Soft-serve needs air as well as mix. In this kiosk both go down one outlet in the floor of the mix tank, and this part decides how much mix goes with the air. One per kiosk, 300 a year.

Heights are from the tank's floor at the outlet.

- A loose foot in the outlet has a socket 10.1 mm across. The socket's bottom is at -2 mm and its rim at +3 mm. An 8 mm hole leads on down.
- Mix stands up to 215 mm high. A screw head under the lid is at 250 mm.
- Aim for 4 ml/s of mix, one 120 ml serving in 30 s.
- Food contact. It is lifted out and washed every day, together with its foot.

A plain 10 x 1 tube fits the socket, and its 8 mm bore matches the hole below. At 245 mm long it ends at 243 mm: 28 mm above the fullest level, so air always gets in, and 7 mm under the screw head.

Mix enters through one 3.2 mm hole, 8 mm above the floor and clear of the foot's rim. With 100 mm of mix above it, a thin liquid would flow at 0.6 x 8.0 mm² x 1.4 m/s = 6.7 ml/s. Thicker mix runs slower, and the flow drops below 4 ml/s for the last 35 mm or so. The hole size must therefore be tested with the real recipe.

Stainless 304 tube is sawn and drilled. It can be welded into its foot and washed with a bottle brush.

The part in build123d (millimetres):

```python
"""Air tube, upright. z = 0 is its lower end, 2 mm below the tank's floor at the outlet."""

from build123d import *

RIGHT = (1, 0, 0)
REAR = (0, 1, 0)
UP = (0, 0, 1)
CUT = Mode.SUBTRACT


def frame(at, z=UP, x=None):
    """A place whose z axis points along z."""
    return Plane(at, x_dir=x or (REAR if abs(z[0]) > 0.9 else RIGHT), z_dir=z).location


AIR_TUBE_L = 245


def pegs(d, length, way, points, mode=Mode.ADD):
    """Cylinders that start at points and run along way."""
    with Locations(*[frame(p, way) for p in points]):
        Cylinder(d / 2, length, align=(Align.CENTER, Align.CENTER, Align.MIN), mode=mode)


def figure(points, r=0):
    """A polygon; a point's third figure, or else r, is the radius of its corner."""
    with BuildSketch(mode=Mode.PRIVATE) as shape:
        area = sum(a[0] * b[1] - a[1] * b[0] for a, b in zip(points, [*points[1:], points[0]]))
        Polygon(*[tuple(p[:2]) for p in (points if area > 0 else points[::-1])], align=None)
        for p in points:
            if radius := (p[2] if len(p) > 2 else r):
                fillet(shape.vertices().sort_by_distance((p[0], p[1], 0))[0], radius)
    return shape.sketch


def turned(profile, mode=Mode.ADD):
    """The (radius, z) outline revolved about z."""
    with BuildSketch(Plane.XZ) as half:
        add(figure(profile))
    revolve(half.sketch, Axis.Z, mode=mode)


def sleeve(outside, inside, z0, z1, mode=Mode.ADD):
    turned([(inside / 2, z0), (outside / 2, z0), (outside / 2, z1), (inside / 2, z1)], mode)


with BuildPart() as tube:
    sleeve(10, 8, 0, AIR_TUBE_L)
    pegs(3.2, 6, RIGHT, [(0, 0, 10)], CUT)  # meters the mix

result = tube.part
```
